Sixteen million of these springs a year, eight per RJ45 jack. Each joins one of a plug's blades to a small circuit board, at under 0.1 A.

The jack lies on its top. Measure x back from its front and z up from that top. The blade presses at about x 9 and ends at z 3.5–3.7, or 3.25 if the plug is forced onto the floor at z 2.8. It needs at least 0.98 N from a latched plug, at 13 to 24 degrees to the plug's axis, for 750 matings at 0–70 C.

The spring may stand on plastic at z 0.75, from x 2.6 back. A crossbar at x 12.4–13.4 rises to z 1.2. Neighbours are 1.02 away. Side room is 0.73 as far as x 6.5, then 0.57 as far as x 13.4; behind that only the neighbours limit it. A partition at x 10.3–11.4 stops its upper face at z 5.57, x 10.3; the stop will follow your slope. The board's underside is at z 2.8. It is 0.8 thick, with plated slots 1 long and 0.5 wide centred on x 15.45. Its front edge is at x 12.0, and the arm's tip must stay clear of it when mated. Our strip yields at 620 MPa.

The blade pushes the spring down by more than 1 mm only 6 mm from its front end, too much for a plain arm. This is a hairpin in 0.35 phosphor bronze, standing on its nose alone, so that arm, bend and base all flex.

I estimate 1.2 N on a usual plug. The bend then sees 1.2 × 6.1 / (0.65 × 0.35² / 6), about 550 MPa. It is 0.65 wide there; at the arm's 0.49 it would reach 730. The base tapers to 0.31 as its load falls. A plug forced onto the floor yields the skin slightly, once.

The arm kinks to 28 degrees at x 6, which leaves about 15 when mated. It is formed 2.5 degrees further open, so the partition preloads it.

The 0.31 tail fits the 0.5 slot, and a 0.7 shoulder seats the board. Die and multi-slide bend it at inside radii of 0.7, two thicknesses. Gold over nickel is thick only where blades wipe. The force has little margin and must be measured.

The model, in FreeCAD:

```python
"""Contact."""

import FreeCAD as App
import Part
from FreeCAD import Vector
from math import cos, radians, sin, tan

LENGTH = 21.3
PLAY = 0.05
MOUTH_H = 6.83
FLOOR = 2.8
ROOF = FLOOR + MOUTH_H
BAY_X = 11.4
BED = 0.75
CONTACT_W, CONTACT_T, CONTACT_R, NOSE_X, NOSE_SLOPE = 0.49, 0.35, 0.7, 2.7, 10
KINK_X, SLOPE = 6, 28  # the arm clears the plug's body, and meets its blade at the standard's 13 to 24 degrees
NOSE_W, NECK_X = 0.65, (3.6, 4.2)  # the hairpin is wider than the arm, as the shop's bronze is softer than spring temper
BASE_W, BASE_SLOPE, BASE_Z, TAPER_X = 0.31, 9, 1.6, (4, 9)
TIP_X, TAIL_X, TAIL_TOP, TAIL_POINT, TAIL_SHOULDER = 10.9, 15.6, 4.1, 0.25, (0.7, 0.25)
HAIRPIN_X, HAIRPIN_Z = NOSE_X + CONTACT_R + CONTACT_T, BED + CONTACT_R + CONTACT_T
BLOCK_END = 13.4


def both_sides(half):
    """An outline that is symmetric about its second axis, from its right half."""
    return half + [(-a, *rest) for a, *rest in reversed(half)]


def rise(start, x, angle):
    """The point at x on a line that leaves the start at this angle."""
    return x, start[1] + (x - start[0]) * tan(radians(angle))


APEX = rise((HAIRPIN_X, HAIRPIN_Z), HAIRPIN_X - (CONTACT_R + CONTACT_T / 2) / sin(radians(NOSE_SLOPE - BASE_SLOPE) / 2)
            * cos(radians(NOSE_SLOPE + BASE_SLOPE) / 2), (NOSE_SLOPE + BASE_SLOPE) / 2)  # where base and arm would meet
KNEE, KINK = rise(APEX, APEX[0] + (BASE_Z - APEX[1]) / tan(radians(BASE_SLOPE)), BASE_SLOPE), rise(APEX, KINK_X, NOSE_SLOPE)
CONTACT = [(TAIL_X, TAIL_TOP), (TAIL_X, BASE_Z), KNEE, APEX, KINK, rise(KINK, TIP_X, SLOPE)]  # x, z
CONTACT_TAIL = [(BASE_W / 2 - PLAY, TAIL_TOP), (BASE_W / 2, TAIL_TOP - TAIL_POINT), (BASE_W / 2, FLOOR), (TAIL_SHOULDER[0] / 2, FLOOR),
                (TAIL_SHOULDER[0] / 2, FLOOR - TAIL_SHOULDER[1])]


def flank(path, thickness, radii):
    """The left side of a bent strip: its first point, three points on the arc of each bend, and its last point."""
    points = [complex(*p) for p in path]
    steps = [(b - a) / abs(b - a) for a, b in zip(points, points[1:])]
    side = [[points[0] + 1j * steps[0] * thickness / 2]]
    for corner, u, v, radius in zip(points[1:], steps, steps[1:], radii):
        turn = 1 if (u.conjugate() * v).imag > 0 else -1  # 1 to the left, -1 to the right
        r = radius + thickness / 2
        outward = (u - v) / abs(u - v)
        centre = corner - outward * 2 * r / abs(u + v)
        reach = r - turn * thickness / 2
        side.append([centre - 1j * turn * u * reach, centre + outward * reach, centre - 1j * turn * v * reach])
    side.append([points[-1] + 1j * steps[-1] * thickness / 2])
    return [[(p.real, p.imag) for p in group] for group in side]


def strip(path, thickness, radii, width):
    """A strip of this width that is bent along a mid-line, with these inside radii."""
    sides = flank(path, thickness, radii) + flank(path[::-1], thickness, radii[::-1])
    sides = [[Vector(x, -width / 2, z) for x, z in group] for group in sides]
    edges = []
    for group, following in zip(sides, sides[1:] + sides[:1]):
        if len(group) == 3:
            edges.append(Part.Arc(*group).toShape())
        edges.append(Part.LineSegment(group[-1], following[0]).toShape())
    return Part.Face(Part.Wire(edges)).extrude(Vector(0, width, 0))


def prism(points, direction):
    """A closed outline, extruded."""
    return Part.Face(Part.makePolygon(points + points[:1])).extrude(direction)


contact = strip(CONTACT, CONTACT_T, [CONTACT_R] * 4, NOSE_W)

for low, high, start, width in ((BED, HAIRPIN_Z, TAPER_X, BASE_W), (HAIRPIN_Z, ROOF, NECK_X, CONTACT_W),
                                (HAIRPIN_Z, TAIL_TOP, (BAY_X, BLOCK_END), BASE_W)):  # base and arm narrow as their load falls
    waste = prism(
        [Vector(start[0], NOSE_W / 2, low), Vector(start[1], width / 2, low),
         Vector(LENGTH, width / 2, low), Vector(LENGTH, NOSE_W / 2, low)],
        Vector(0, 0, high - low),
    )
    contact = contact.cut(waste).cut(waste.mirror(Vector(0, 0, 0), Vector(0, 1, 0)))

contact = contact.cut(
    Part.makeBox(LENGTH - BLOCK_END, 2 * CONTACT_W, TAIL_TOP, Vector(BLOCK_END, -CONTACT_W, FLOOR))
)
tail = prism([Vector(TAIL_X - CONTACT_T / 2, y, z) for y, z in both_sides(CONTACT_TAIL)], Vector(CONTACT_T, 0, 0))

result = contact.fuse(tail).removeSplitter()
Part.show(result)
```
